- Screw-on tip of a hand sprayer. Turning it by hand gives off, mist or jet.
- Datum: root of the barrel's threaded nose; distances run forward along its axis.
- Nose thread: right-hand, 11.0 mm root, 11.9 mm crest, pitch 1.5 mm, ridge 0.95 mm wide, 3.3 turns from 0.8. Beyond 6.55 the nose is 9 mm across.
- O-ring: 7 x 1.5 mm on a 7 mm shank, from 10.15 to 12.05. A 9 mm flange ends at 12.85.
- Spinner: a sprung pin with a 2.5 mm swirl chamber in its flat face, 4.56 mm across. The face is at 14.2 for mist; pushed back 0.5 mm it shuts the valve. It follows 0.3 mm forward, and a jet needs a gap beyond that.
- Pressure 13 bar; wet fingers.
- The mould has no unscrewing core.
- 1,000,000 a year.

The inner wall sits at 14.2 for mist. On a 1.5 mm pitch, a third of a turn in gives the 0.5 mm that shuts the valve; half a turn out gives 0.75 mm, which leaves a 0.45 mm gap for the jet.

Without an unscrewing core, the thread has to strip from the mould, so it is only 0.4 mm high. It overlaps the nose's by 0.3 mm. At 13 bar the O-ring's 69 mm² makes 90 N, or 3.6 MPa over the 2.3 turns engaged at mist and 4.6 MPa over the 1.8 at jet.

Ahead of the thread the bore narrows to 9.4 mm, which squeezes the O-ring by 20%; the ring's friction also holds the setting. A recess 0.5 mm deep centres the swirl chamber on the 0.6 mm orifice, which is as long as it is wide and then flares.

Outside, the cap tapers from about 16 to 12 mm, with eight flats for wet fingers. It is injection moulded in polypropylene.

The part in CadQuery (millimetres):

```python
"""Nozzle. z runs forward from its open end, which at mist lies 1 mm (NOZZLE_AT) ahead of the root of the barrel's nose."""

from math import radians, tan
import cadquery as cq

FLANK = 30
NOZZLE_AT, NOZZLE_L, NOZZLE_R, NOZZLE_TIP_R, NOZZLE_FLATS = 1, 14.2, 8, 6.1, 8
NOZZLE_END, PILOT_DEPTH, ORIFICE_D = 1, 0.5, 0.6
NOZZLE_BORE_R, NOZZLE_THREAD_H = 6.05, 0.4  # a fine thread, as high as strips from its core
NOSE_R = 5.5
SPIGOT_AT = 6.25
NOSE_PITCH = 1.5
NOSE_THREAD_W = 0.95
NOSE_THREAD_AT = 0.8
GLAND_R = 4.7
VALVE_LIFT = 0.5
SHUT_SPARE = 0.35  # the nozzle can go on so far after it has shut the valve
RIB_R = 2.4


def turned(*profile):
    """A solid of revolution about z through points (r, z)."""
    return cq.Workplane("XZ").polyline(profile).close().revolve(360, (0, 0, 0), (0, 1, 0))


def thread(root, crest, width, pitch, z, turns):
    """A right-hand ridge that starts on +x at height z."""
    sunk = root + (0.2 if root > crest else -0.2)
    foot, tip = (width / 2 + d * tan(radians(FLANK)) for d in (0.2, -abs(crest - root)))
    return (
        cq.Workplane("XZ")
        .polyline([(sunk, -foot), (crest, -tip), (crest, tip), (sunk, foot)])
        .close()
        .sweep(cq.Wire.makeHelix(pitch, pitch * turns, root), isFrenet=True)
        .translate((0, 0, z))
    )


def flank_gap(root, bore, width):
    """How far apart an outer and an inner ridge lie when their flanks bear."""
    return width - (bore - root) * tan(radians(FLANK)) + 0.03


bore, step, inner = NOZZLE_BORE_R, SPIGOT_AT - NOZZLE_AT + VALVE_LIFT + SHUT_SPARE, NOZZLE_L - NOZZLE_END
gland = [(GLAND_R + 0.4, step + 0.15), (GLAND_R + 0.03, step + 0.8), (GLAND_R - 0.03, inner - PILOT_DEPTH)]  # seals for as long as the thread holds
pilot = [(RIB_R + 0.2, inner - PILOT_DEPTH), (RIB_R - 0.08, inner)]  # centres the swirl chamber on the orifice

nozzle = turned((0, 0), (NOZZLE_R, 0), (NOZZLE_TIP_R, NOZZLE_L), (0, NOZZLE_L)).edges(">Z").fillet(1)

# grip flats, which run out toward the tip
flats = (
    cq.Workplane("XY")
    .polygon(NOZZLE_FLATS, 2 * (NOZZLE_R - 0.55), circumscribed=True)
    .extrude(NOZZLE_L, taper=3)
    .rotate((0, 0, 0), (0, 0, 1), 180 / NOZZLE_FLATS)
)
nozzle = nozzle.intersect(flats)

nozzle = nozzle.cut(
    turned((0, 0), (bore + 0.02, 0), (bore - 0.04, step), *gland, *pilot, (ORIFICE_D / 2, inner),
           (ORIFICE_D / 2, inner + ORIFICE_D), (2 * ORIFICE_D, NOZZLE_L), (0, NOZZLE_L))
)

start = NOSE_THREAD_AT - NOZZLE_AT + NOSE_PITCH - flank_gap(NOSE_R, bore, NOSE_THREAD_W)
nozzle = nozzle.union(thread(bore, bore - NOZZLE_THREAD_H, NOSE_THREAD_W, NOSE_PITCH, start, 3))

result = nozzle
```
